This skin covers the little finger of a prosthetic hand, keeps splashes out of its middle joint and grips what is held, with up to 50 N on the tip, while the joint bends from 23° back to 86° closed. With z from the knuckle axle to the tip and y to the back, the two bones inside measure 17.4 × 21.8 mm (width × depth) at the axle, 12.8 × 13 at z 41 and, over the film of a touch sensor, 10.8 × 8.6 at z 57.5, y -16, where the finger leans 42° to the palm; from z 6 on they cant 2.5° toward the ring finger, which is 2.2 mm at z 57.5, and they turn about z 29. Over the joint's back and flanks, for 13 mm to each side, they lie 0.3 mm clear of the skin. It leaves open a knuckle fork's gap, 13.9 mm wide up to z 10, the 9 mm recesses at the axle's ends, a 2 mm pin at y -7.8, z 33, and a guard plate 17 mm wide in front of y -7 at z 3.2 to 8.2, with the bone's two screw bosses behind it, each 4.1 mm wide, back to y -3 and up to z 11; 150 a year.

The skin must stretch at every grip and stay soft, so it is silicone, cast straight over the joined bones in a small mould. Over a primer, casting bonds it to them, except over the joint's back and flanks: there it must slide, to spread its stretch over 26 mm. The joint's hollow and the 0.3 mm gap under this free skin are filled with soluble wax first and washed out later, so the silicone does not lock the joint.

Thickness follows the work:
- 0.8 to 0.9 mm from the knuckle to just past the joint, where thin silicone resists bending least and keeps the finger slim.
- 1.2 mm further on, growing to 1.7 mm round the tip and 2.5 mm at its very end, where a soft pad spreads the load and grips.

The openings for axle and pin are 0.1 mm larger than the recesses and the pin. Over the fork, the edge is an arch 1.6 mm high, in keeping with a round knuckle. A flat, sloping at 25° and 0.7 mm deep, marks the nail. How long the skin lasts over the joint must be tested.

CAD program (CadQuery, mm):

```python
"""Little finger skin."""

import math
import cadquery as cq

OPEN_LEAN = 7  # a finger at rest leans toward the palm from its motor's axis
GROUND_AD, COUPLER_BC, GROUND_ANGLE = 8.55, 8.78, 28
INPUT_AB = 29
LINK_CD = 28.93
PIN_D = 2
DIGIT = [(0, 3.4, 0, 19, 23.4, 4.4, 0.8), (9, 3, 0, 18.6, 22.4, 4, 0.8), (15, 2.3, 0, 17.6, 20.8, 3.4, 0.9), (21, 1, 2, 16.4, 19.2, 3, 0.9), (27, -0.8, 7, 15.8, 19, 2.8, 0.9), (33, -2.8, 16, 15.6, 19, 2.7, 0.9),
         (41, -5.6, 23, 15.2, 15.4, 2.6, 1.2), (47, -8.2, 27, 15, 13.6, 2.5, 1.3), (52, -11.6, 37, 14.8, 13.4, 2.4, 1.6), (57.5, -16.2, 42, 14.2, 12, 2.3, 1.7)]
TIP_DOME = 8
ROOT_ROUND, ROOF = 9.5, 10  # the cheeks end this far below the axle, and part this far above it
CANT = 2.5  # the little finger stands more upright than its motor
NAIL_SLOPE, NAIL_DEEP = 25, 0.7
ARCH_DROP, ARCH_Y = 1.6, 10  # the skin's edge arches over the knuckle's cap
AXLE_RECESS = 9
GUARD_W = 17
GUARD_Z = (3.2, 8.2)
GUARD_Y = -7
GUARD_T = 1
GUARD_SCREW_X = 6.3
GUARD_BOSS = 3.8
GUARD_SCREW_L = 5
CHEEK_GAP = 13.9


def through(rows, count):
    """Rows at even steps, on curves that pass through the given ones and never overshoot them."""
    steps = [math.hypot(b[0] - a[0], max(abs(v - u) for u, v in zip(a[1:], b[1:])) / 2) for a, b in zip(rows, rows[1:])]
    rates = [[(v - u) / h for u, v in zip(a, b)] for a, b, h in zip(rows, rows[1:], steps)]
    slopes = [rates[0], *([2 * p * q / (p + q) if p * q > 0 else 0 for p, q in zip(a, b)] for a, b in zip(rates, rates[1:])), rates[-1]]
    out = []
    for i in range(count):
        s, k = i * sum(steps) / (count - 1), 0
        while k < len(steps) - 1 and s > steps[k]:
            s, k = s - steps[k], k + 1
        t, h = s / steps[k], steps[k]
        out.append([(1 + 2 * t) * (1 - t) ** 2 * a + t * (1 - t) ** 2 * h * p + t * t * (3 - 2 * t) * b + t * t * (t - 1) * h * q for a, b, p, q in zip(rows[k], rows[k + 1], slopes[k], slopes[k + 1])])
    return out


def oval(half, front, back, n_front, n_back, count, start):
    """Points round a section that is fuller than an ellipse, at even steps, from the angle start."""
    fine = []
    for k in range(361):
        c, s = math.cos(t := math.radians(start + k)), math.sin(t)
        n, deep = (n_back, back) if s > 0 else (n_front, front)
        r = (abs(c) ** n + abs(s) ** n) ** (-1 / n)
        fine.append((half * r * c, deep * r * s))
    run = [0]
    for a, b in zip(fine, fine[1:]):
        run.append(run[-1] + math.dist(a, b))
    points, i = [], 0
    for k in range(count):
        s = run[-1] * k / count
        while run[i + 1] <= s:
            i += 1
        f = (s - run[i]) / (run[i + 1] - run[i])
        points.append([a + (b - a) * f for a, b in zip(fine[i], fine[i + 1])])
    return points


def lofted(rings):
    return cq.Solid.makeLoft([cq.Wire.assembleEdges([cq.Edge.makeSpline(ring, periodic=True, parameters=list(range(len(ring) + 1)))]) for ring in rings])


def drift(z):
    return math.tan(math.radians(CANT)) * max(z - 6, 0)


def digit_form(inner=False):
    """The digit's outside, or the surface under its skin."""
    less = lambda skin: skin if inner else 0
    rows = [(z, y, lean, width - 2 * less(skin), depth - 2 * less(skin), n) for z, y, lean, width, depth, n, skin in DIGIT]
    root, tip = [], []
    z, y, lean, width, depth, n = rows[-1]
    dome = TIP_DOME - 1.5 * less(DIGIT[-1][6])
    for t in (25, 45, 60, 72, 83):
        rise, f = dome * math.sin(math.radians(t)), math.cos(math.radians(t))
        tip.append((z + rise * math.cos(math.radians(lean)), y - rise * math.sin(math.radians(lean)), lean, width * f, depth * f, n))
    z, y, lean, width, depth, n = rows[0]
    for t in (80, 72, 60, 45, 25):
        s, f = math.sin(math.radians(t)), math.cos(math.radians(t))
        root.append((z - (ROOT_ROUND - less(DIGIT[0][6])) * s, y - 2 * s**2, 0, width - s**4, depth * f, n))
    rings = []
    for z, y, lean, width, depth, n in through(root + rows + tip, 40):
        c, s = math.cos(math.radians(lean)), math.sin(math.radians(lean))
        rings.append([cq.Vector(drift(z) + u, y + v * c, z + v * s) for u, v in oval(width / 2, depth / 2, depth / 2, n, n, 20, -72)])
    return lofted(rings)


def across(d, y, z, half=30):
    return cq.Workplane("YZ").moveTo(y, z).circle(d / 2).extrude(half, both=True)


def polar(r, angle):
    return r * math.cos(math.radians(angle)), r * math.sin(math.radians(angle))


def tip_pin():
    """y and z of the link's pin C in the tip bone, with the finger at rest. D is its pin in the fork, A the knuckle axle, B the middle joint."""
    d = polar(GROUND_AD, 90 - GROUND_ANGLE - OPEN_LEAN)
    bd = math.hypot(d[0], INPUT_AB - d[1])
    at_b = math.acos((bd**2 + COUPLER_BC**2 - LINK_CD**2) / (2 * bd * COUPLER_BC)) - math.atan2(d[0], INPUT_AB - d[1])
    return -COUPLER_BC * math.sin(at_b), INPUT_AB - COUPLER_BC * math.cos(at_b)


def guard_boss():
    z, back = sum(GUARD_Z) / 2, GUARD_Y + GUARD_SCREW_L - GUARD_T
    outline, inner = [(GUARD_Y, z - 2), (back - 1, z - 2), (back, z - 0.8), (back, ROOF + 1), (GUARD_Y, ROOF + 1)], GUARD_SCREW_X - GUARD_BOSS / 2
    return cq.Workplane("YZ", origin=(inner, 0, 0)).polyline(outline).close().extrude(GUARD_W / 2 - inner)


def guard_room():
    low = GUARD_Z[0] - 0.2
    return cq.Workplane(origin=(0, GUARD_Y - 5, low)).box(30, 5, ROOF - low, centered=(True, False, False))


def nail_flat():
    """The flat of the digit's nail."""
    slope = math.radians(NAIL_SLOPE)
    nail = math.hypot(DIGIT[-1][4] / 2 * math.cos(slope), TIP_DOME * math.sin(slope)) - NAIL_DEEP
    z, y, lean = DIGIT[-1][:3]
    return (
        cq.Workplane(origin=(0, nail, 0))
        .box(30, 5, 30, centered=(True, False, True))
        .rotate((0, 0, 0), (1, 0, 0), lean + NAIL_SLOPE)
        .translate((drift(z), y, z))
    )


def knuckle_opening():
    r = (CHEEK_GAP**2 / 4 + ARCH_DROP**2) / 2 / ARCH_DROP
    fork_room = cq.Workplane(origin=(0, 0, -15)).box(CHEEK_GAP, 50, ROOF + 15, centered=(True, True, False))
    arch = (
        cq.Workplane(origin=(0, ARCH_Y, ROOF - 2 * ARCH_DROP))
        .box(20, 20, 2 * ARCH_DROP + 1, centered=(True, False, False))
        .cut(cq.Workplane("XZ", origin=(0, 35, ROOF - r - 0.05)).circle(r).extrude(35))
    )
    return fork_room.cut(arch)


skin = (
    cq.Workplane(obj=digit_form())
    .cut(cq.Workplane(obj=digit_form(inner=True)))
    .cut(nail_flat())
    .cut(knuckle_opening())
    .cut(across(AXLE_RECESS + 0.1, 0, 0))
    .cut(across(PIN_D + 0.1, *tip_pin()))
    .cut(guard_boss())
    .cut(guard_boss().mirror("YZ"))
    .cut(guard_room())
)

result = skin
```
